A hydraulic ram in a vehicle-battery lift table swings on this pin at its foot.

- Datum: the ram's middle plane, with positions along the pin.
- Two ears hold the pin, each 10 thick with a bore of 25. Their inner faces are at ±25.5.
- The ram's eye has two plain bushes of 25 bore, from 5.5 to 20.5 each side.
- Beyond the ear on the side of the other ram there is 106 of free room, up to that ram's pin. Beyond the outer ear there is at least 82, up to the base rail.
- Thrust is 27 kN with 1000 kg on the lowered table. The lowered table rests on its rams, so a load set down at 2 g puts 54 kN across the pin.
- The ram swings about 6 degrees and back in each lift, 25,000 times.
- The pin may turn but must not wander out, and it must come out for service.
- Exposed to oil, coolant and road salt.
- 1,000 a year, two per table.

Bending at a hard set-down decides this pin. Each half carries 27 kN from the middle of a bush at 13 to the middle of an ear at 30.5. That is 27 x 17.5 = 472 Nm, and at 24.9 diameter it gives 312 N/mm2. S355 would be almost at its yield point, so I use 42CrMo4. A pin of 20 throughout would see about 600.

The 24.9 body runs to ±35.3, just inside the ears' outer faces, with 0.1 of clearance in the 25 bores. Small cones at its ends lead it in.

Outside the ears the pin drops to 19.9, with a groove at each end for a standard 20 circlip. A washer between clip and ear is wider than the 25 bore and keeps the pin in. Because the shoulder ends 0.2 short, the washer bears on the ear. Overall length is 84.2. With the outer clip and washer off, the pin draws out toward the other ram, where it has 106.

The pin is turned from bar and zinc plated against salt.

The model, in build123d:

```python
"""Lower ram pin. It is thicker between its washers, for a load that is set down hard on the lowered table."""

from build123d import *

RUN = 0.05  # running clearance, taken off the shaft
END_PLAY, WELD_PLAY = 0.2, 0.6  # beside a clip or shoulder: over machined faces; over welded and coated plates
LOW_RAM_WASHER = (20.1, 28, 2)
CIRCLIP = {16: (15.2, 22, 1), 20: (19, 27, 1.2), 25: (23.9, 33, 1.2), 30: (28.6, 38, 1.5)}  # DIN 471: groove, outside, thickness
PIN_D = 25
LOW_EAR_GAP = 51
EAR_T = 10
RAM_PIN_D = 20
LOW_CLIP_AT = LOW_EAR_GAP / 2 + EAR_T + LOW_RAM_WASHER[2] + WELD_PLAY


def stepped(start, *steps, bore=0):
    """The half section of a turned piece, from z = start through steps (diameter, up to z) and cones (diameter, diameter, up to z)."""
    points, z = [(bore / 2, 0, start)], start
    for *diameters, to in steps:
        points += [(diameters[0] / 2, 0, z), (diameters[-1] / 2, 0, to)]
        z = to
    return Face(Wire.make_polygon(list(dict.fromkeys([*points, (bore / 2, 0, z)]))))


def rim(part, end):
    """The outer edge of a piece's lowest (0) or highest (-1) face."""
    return part.faces().filter_by(Plane.XY).sort_by(Axis.Z)[end].outer_wire().edges()


def ram_pin(clip, *middle):
    """A DIN 471 groove lies at clip from the middle, each way."""
    groove, _, clip_t = CIRCLIP[RAM_PIN_D]
    with BuildPart() as part:
        revolve(stepped(0, *middle, (RAM_PIN_D - 2 * RUN, clip), (groove, clip + clip_t + 0.1), (RAM_PIN_D - 2 * RUN, clip + 4)), Axis.Z)
        chamfer(rim(part, -1), 1)
        mirror(about=Plane.XY)
    return part.part


d, shoulder = PIN_D - 2 * RUN, LOW_EAR_GAP / 2 + EAR_T - END_PLAY

result = ram_pin(LOW_CLIP_AT, (d, shoulder - 0.5), (d, d - 1, shoulder))
```
